An oxygen-free chamber has an opening in each end wall. One leads to an airlock, the other is shut by a flat plate. The same seal is wanted for both joints. Sizes are from the joint's lower front corner.
- The airlock's face is a frame, 390 mm deep and 510 high, 20 mm wide all round. The plate has the same outline.
- The wall's opening runs from 25 to 310 mm in depth and 20 to 480 in height.
- The faces are drawn to 2 mm apart.
- Airlock: eight M6 screws, 10 and 380 mm deep, at heights of 60, 190, 320 and 450.
- Plate: M5 screws in those eight places, and eight more 45, 145, 245 and 345 mm deep, at heights of 10 and 500.
- A cover round the airlock joint leaves 396 x 516 mm.
- Pressure inside: 10 mbar below to 2 mbar above the room's, at 37 °C.
- 200 a year.

The pressure is only a few millibar, so the seal has to follow uneven faces more than resist force. Closed-cell sponge rubber does that under light screws, and its cells leave gas no open path; only a trace diffuses through the rubber. I take 3 mm sheet: drawn down to 2 mm, it is squeezed by a third.

The frame measures 390 x 510 mm outside and is 20 mm wide, the same as the airlock's face, so all of that face seals. It leaves 3 mm to the cover for the rubber to spread.

One pattern serves both joints. It has all sixteen holes, each 7 mm, which clears M6 as well as M5. The airlock uses eight; the others lie between two plain faces there and open nowhere. Each hole sits mid-width and leaves 6.5 mm of rubber on either side.

It is laser cut, so this shape needs no cutting die. The sheet must be EPDM free of chlorine: neoprene sponge gives off hydrogen chloride under the laser.

The model, in FreeCAD:

```python
"""Module gasket, lying flat. x runs back and y up the joint, whose lower front corner is at x 260, y 45."""

import FreeCAD as App
import Part
from FreeCAD import Vector

MODULE_YS = (270, 640)
MODULE_ZS = (105, 235, 365, 495)
BLANKING_YS, BLANKING_ZS = (305, 405, 505, 605), (55, 545)
THICK = 20
FRAME_Y = 240
BOX_Y = FRAME_Y + THICK
WELL = (BOX_Y, 650, 45, 555)  # the joint's outline: front, rear, bottom, top


def grid(xs, ys):
    return [(x, y) for x in xs for y in ys]


def grow(area, by):
    return area[0] - by, area[1] + by, area[2] - by, area[3] + by


def rect(x0, x1, y0, y1, r, height):
    box = Part.makeBox(x1 - x0, y1 - y0, height, Vector(x0, y0, 0))
    return box.makeFillet(r, [e for e in box.Edges if e.BoundBox.ZLength > height / 2])


def circles(points, d, height):
    return [Part.makeCylinder(d / 2, height, Vector(x, y, 0)) for x, y in points]


MODULE_BOLTS = grid(MODULE_YS, MODULE_ZS)
BLANKING_BOLTS = MODULE_BOLTS + grid(BLANKING_YS, BLANKING_ZS)

p = rect(*WELL, 3, 3)
p = p.cut(rect(*grow(WELL, -THICK), 3, 3))
p = p.cut(circles(BLANKING_BOLTS, 7, 3))

result = p
Part.show(result)
```
